Clear acrylic rods, 10 mm thick and 321.5 mm long, lie end to end over a row of LEDs to narrow a strobe light's beam, and 900 holders a year are needed for their ends. Holders stand 324 mm apart on the LED board, each 6.75 mm from the nearest LED's centre, over two M3 screw holes 12 mm to either side of the row; from the board's face, the rods' axis lies at 7.7 mm and the window at 13.9 mm, in a chamber 43 mm wide. The window faces 15° to 75° below level, so the 30 g rods hang from their holders, and they must be free to grow in a room that goes from 15 to 40 °C, on a board that may reach 85 °C.

A rod has to be held at its ends without shading the LEDs or being pinched as it warms. I print the holder in PA12 powder: 900 small pieces a year don't repay a mould, and the nylon stands the board's 85 °C.

It is 8 mm thick, which leaves 2.75 mm to each neighbouring LED's centre. Each face has a 10.3 mm socket, with a 1.5 mm web between the two. That gives each rod 324 - 1.5 - 321.5 = 1 mm of float, against a growth of 321.5 x 0.00007 x 25 = 0.56 mm over the room's range; the rest is for the LEDs' heat.

A closed ring round the socket would have only 1 mm left for its wall before it met the window. So the tower stops at 11 mm, where the socket's mouth is 7.9 mm wide, too narrow for the rod to drop through.

The foot is 32 mm long and 4 mm thick, and the tower only 16 mm wide, so the screw heads clear it.

The part in build123d (millimetres):

```python
"""Lens holder. Stands on the LED board between two LEDs; a socket in each face takes a rod's end, with room to grow."""

from build123d import *

LED_SCREW_Y = 12
HOLDER_T = 8
HOLDER_W = 32
HOLDER_FOOT = 4
HOLDER_TOWER = 16
HOLDER_H = 11
HOLDER_WEB = 1.5
LINE_LENS_D = 10
LINE_LENS_LIFT = 7.7
LINE_LENS_PLAY = 0.3
PLATE_R = 2
CLEAR = {3: 3.4, 4: 4.5, 5: 5.5, 6: 6.6, 8: 9}
SIDES = (-1, 1)
ON_FLOOR = (Align.CENTER, Align.CENTER, Align.MIN)

with BuildPart() as part:
    Box(HOLDER_T, HOLDER_W, HOLDER_FOOT, align=ON_FLOOR)
    fillet(part.edges().filter_by(Axis.Z), PLATE_R)
    Box(HOLDER_T, HOLDER_TOWER, HOLDER_H, align=ON_FLOOR)
    with Locations(*[Plane((s * HOLDER_WEB / 2, 0, LINE_LENS_LIFT), z_dir=(s, 0, 0)) for s in SIDES]):
        Cylinder((LINE_LENS_D + LINE_LENS_PLAY) / 2, HOLDER_T, align=ON_FLOOR, mode=Mode.SUBTRACT)
    with GridLocations(0, 2 * LED_SCREW_Y, 1, 2):
        Hole(CLEAR[3] / 2)

result = part.part
```
